A furnace in a pressure vessel is stacked from heating zones, and this part insulates each of the two 150 mm end zones, 24 a year, in argon or vacuum with the heater above 900 °C. It is cemented round a ceramic heater tube with rims 194 mm across, and stands in a 350 mm shell whose four upright strips leave 343.9 mm between them, while gas must rise past it. With heights from its lower face and angles anticlockwise from the right, two heater leads leave at 68 degrees, 13.5 and 136.5 mm up, each a 5 mm rod to a radius of 128.4 mm and then a flexible tail, whose loop takes radii of 135 to 153 mm and 38 mm to the anticlockwise side; a 6 mm thermocouple reaches the heater at 108 degrees, 75 mm up.

Insulation that can be cut to such a shape in small numbers points to ceramic fibre board. The ring is milled from a block, half from either end, so the cutter reaches 75 mm and not 150.

The 194.4 mm bore leaves 0.2 mm round the heater's rims for cement. Outside it measures 342 mm: about 1 mm of play at each strip and 4 mm to the shell, where the gas rises. That gives nearly 74 mm of insulation.

For the leads, each end face has a radial notch 24 mm wide and 22 mm deep. It is open at the face, so rod and tail can be fitted on the bench. From a radius of 129 mm, just past the rod's end, it reaches 44 mm from the lead's centreline on the anticlockwise side, which leaves the tail's loop 6 mm to move as things expand.

A 7 mm radial hole at mid-height takes the thermocouple.

The model, in CadQuery:

```python
"""End fibre ring. With its wound muffle it makes one heater module, which is finished on the bench."""

import math
import cadquery as cq


def polar(r, degrees):
    return r * math.cos(math.radians(degrees)), r * math.sin(math.radians(degrees))


FIBRE_D = 342
ZONES = (150, 200, 150)
MUFFLE_RIM_D = 194
LEAD_NOTCH_W = 24
LEAD_NOTCH_DEPTH = 22
MORTAR = 0.1
TAIL_POCKET_R = 129
TAIL_POCKET_W = 44
LEAD_ANGLES = (68, 82, 68)
COUPLE_ANGLE = 108

FIBRE_BORE, COUPLE_HOLE = MUFFLE_RIM_D + 4 * MORTAR, 7
zone = 0

length, half = ZONES[zone], LEAD_NOTCH_W / 2
corner = 11

ring = cq.Workplane("XY").circle(FIBRE_D / 2).circle(FIBRE_BORE / 2).extrude(length)

for z in (0, length):  # a terminal is cemented into each notch; its tail lies in loose wool in the pocket
    notch = (
        cq.Workplane("XY", origin=(0, 0, z))
        .transformed(rotate=(0, 0, LEAD_ANGLES[zone]))
        .moveTo(0, -half)
        .lineTo(FIBRE_D, -half)
        .lineTo(FIBRE_D, TAIL_POCKET_W)
        .lineTo(TAIL_POCKET_R + corner, TAIL_POCKET_W)
        .tangentArcPoint((TAIL_POCKET_R, TAIL_POCKET_W - corner), relative=False)
        .lineTo(TAIL_POCKET_R, half)
        .lineTo(0, half)
        .close()
        .extrude(LEAD_NOTCH_DEPTH, both=True)
    )
    ring = ring.cut(notch)

couple_plane = cq.Plane(origin=(0, 0, length / 2), xDir=(0, 0, 1), normal=(*polar(1, COUPLE_ANGLE), 0))
ring = ring.cut(cq.Workplane(couple_plane).circle(COUPLE_HOLE / 2).extrude(FIBRE_D))

result = ring
```
